On each side of a tracked stair chair, something light must back up the belt between its two pulleys and pass the push of a stair edge, up to 1 kN, into a 6 mm side plate; we need 400 a year. Measured from the plate's outer face and the midpoint between the axles, the axles lie 556 mm either way, belt and pulleys (172 mm across) are centred 42 mm out, and the belt's tooth tips run 82.5 mm above and below the axle line, on 10 mm thick, 42 mm wide plastic strips that this part carries. Stays for the axles' outer ends bolt on near both ends, 65 mm out, and at one end a gear housing reaches to 447 mm from the midpoint. At the other end the pulley, the idler, slides 3 mm either way to tension the belt, and 28 mm inward to lay it on; expect rain and grit.

The strips set the height: 2 × (82.5 - 10) = 145 mm. The stays set the depth at 65 mm. A closed box suits a load that acts 42 mm off the plate: 1 kN twists it by 42 N m, and two rows of M6 bolts 104 mm apart take that with about 400 N.

So it is 6063 box section with 2.5 mm walls, sawn to 948 mm, with its large openings routed. Five 106 mm windows through both wide walls save 5 × 8,825 × 5 mm³, or 0.6 kg. At both ends the wide walls are notched from 441 mm on, which clears pulley and gear housing, while the narrow walls run on to 474 mm under the strips.

Eight 18 mm holes in the outer wall let a socket spanner reach the bolts' nuts inside. Countersunk 7 mm holes take flush rivet nuts for the strips, and 8.7 mm holes take clinch nuts for the stays.

The part in CadQuery (millimetres):

```python
"""Track beam. Hollow profile along x from the midpoint between the axles, with the gear housing at -x; y square to the track from the axle line, z outward from the side plate's outer face.

Places (u, v) lie along x and y. PLATE_IN, PLATE_OUT and BELT_Y are measured from the chair's middle.
"""

import math
import cadquery as cq

SIDES = (-1, 1)
PLATE_IN, PLATE_T = 248, 6
PLATE_OUT = PLATE_IN + PLATE_T
BEAM_W = 65
CLINCH_HOLE = 8.7
BELT_Y = 296
BELT_PITCH = 8
PULLEY_TEETH = 68
PITCH_R = PULLEY_TEETH * BELT_PITCH / (2 * math.pi)
PULLEY_R = PITCH_R - 0.7
BELT_TOOTH_H = 3.4
TAKE_UP = (-3, 3)  # the idler's travel to tension the belt
BEAM_L = 948
BEAM_WALL = 2.5
BEAM_R = 4
STRIP_T = 10
BEAM_NOTCH = (441, 136, 30)  # start, height, corner: the wide walls make room for pulley and guard, the narrow ones run on under the strips
BEAM_H = round(2 * (PULLEY_R - BELT_TOOTH_H - STRIP_T))
BEAM_BOLTS = [(u, v) for u in (-350, -40, 190, 370) for v in (-52, 52)]
BEAM_WINDOWS, BEAM_ACCESS_D = {106: range(-212, 253, 116), 64: [-308]}, 18
STRIP_SCREWS = [(-435, -13), (-145, 13), (145, -13), (435, 13)]
STAY_SCREWS = (398, 426)
STAY_TAIL = 384
STAY_STOP_D = 36
BEAM_NUTS = (STAY_TAIL - STAY_STOP_D / 2 + sum(TAKE_UP) / 2, *STAY_SCREWS)
RIVET_HOLE = 7
RIVET_SINK = 8
CLEAR = {3: 3.4, 4: 4.5, 5: 5.5, 6: 6.6, 8: 9, 10: 11, 12: 12.5}


def rounded_bar(height, width, radius):
    """A bar along the whole beam, its long edges rounded."""
    return cq.Workplane(origin=(0, 0, BEAM_W / 2)).box(BEAM_L, height, width).edges("|X").fillet(radius)


def beam_notch():
    start, high, corner = BEAM_NOTCH
    length = 2.5 * corner
    return (
        cq.Workplane()
        .pushPoints([(side * (start + length / 2), 0) for side in SIDES])
        .rect(length, high)
        .extrude(BEAM_W)
        .edges("|Z")
        .fillet(corner)
    )


middle = cq.Workplane(origin=(0, 0, BEAM_W / 2))
top = cq.Workplane(origin=(0, 0, BEAM_W))

beam = rounded_bar(BEAM_H, BEAM_W, BEAM_R).cut(
    rounded_bar(BEAM_H - 2 * BEAM_WALL, BEAM_W - 2 * BEAM_WALL, BEAM_R - BEAM_WALL)
)
for d, places in BEAM_WINDOWS.items():
    beam = beam.copyWorkplane(top).pushPoints([(u, 0) for u in places]).hole(d)
beam = beam.cut(beam_notch())
beam = beam.copyWorkplane(middle).pushPoints(BEAM_BOLTS).hole(CLEAR[6], BEAM_W)
beam = beam.copyWorkplane(top).pushPoints(BEAM_BOLTS).hole(BEAM_ACCESS_D, BEAM_W / 2)  # for the socket spanner
beam = (
    beam.copyWorkplane(top)
    .pushPoints([(side * u, 0) for u in BEAM_NUTS for side in SIDES])
    .hole(CLINCH_HOLE, BEAM_W / 2)
)
for side in SIDES:
    wall = cq.Plane(origin=(0, side * BEAM_H / 2, BELT_Y - PLATE_OUT), xDir=(1, 0, 0), normal=(0, side, 0))
    # countersunk for rivet nuts
    beam = (
        beam.copyWorkplane(cq.Workplane(wall))
        .pushPoints(STRIP_SCREWS)
        .cskHole(RIVET_HOLE, RIVET_SINK, 90, BEAM_WALL + 1)
    )

result = beam
```
